- Leaf that presses a feed roller on to welding wire; two work opposite each other in a spinning head.
- Datum: its M3 fixing screw, with a 9 mm shim washer beneath.
- 12.5 mm along, it bears on a small pip on the roller's carrier, inside a groove 8.2 mm wide. The groove must be held in line with the leaf, as this sets the roller's skew.
- 26.5 mm along, a cone pushes the leaf's end 0.6 mm inward.
- Wanted on the pip: 140 to 180 N.
- The head turns at up to 8,800 rpm, with the leaf 13 mm from its axis.
- 120 a year.

The groove sets the width: 8 mm leaves 0.2 mm of play and keeps the carrier from turning. Screw, pip and cone set the lengths, so thickness is what tunes the force.

Taken as a beam held at the screw and propped at the pip, a 1 mm leaf pushed in 0.6 mm gives 54 N at the tail and 145 N on the pip. The screw's head holds it a little beyond its axis, which raises that, so the load is to be measured and trimmed with the shim. At 8,800 rpm the leaf's own 1.8 g pulls outward with 0.0018 × 921² × 0.013 = 20 N. The screw and the cone take part of that, and about 11 N comes off the pip, so trim to 151 to 180 N with the head at rest. Force goes with the cube of thickness, and the cone bears on the outer face, so a 0.8 mm leaf would also be pushed in only 0.4 mm. It would give a third: 145 × 0.8³ × 0.4 / 0.6 = 49 N.

The highest stress is over the pip: 54 × 14 / (8 × 1² / 6) = 567 MPa. That calls for hardened spring steel. Laser-cutting it from ready-hardened strip avoids heat treatment afterwards, which could warp the leaf. It stays flat, 30 mm long, with a 3.2 mm hole and 1 mm corner radii.

The part in OpenSCAD (millimetres):

```openscad
// Pressure finger.

$fn = 96;

eps = 0.01;

leaf = [8, 30, 1];
corner_r = 1;
screw_d = 3.2;
end_y = 3.5;  // from the screw to the near end

// Origin at its screw.
module pressure_finger() {
    linear_extrude(leaf.z)
        translate([-leaf.x / 2, end_y - leaf.y])
            offset(r = corner_r)
                translate([corner_r, corner_r])
                    square([leaf.x - 2 * corner_r, leaf.y - 2 * corner_r]);
}

difference() {
    pressure_finger();
    translate([0, 0, -eps])
        cylinder(d = screw_d, h = leaf.z + 2 * eps);
}
```
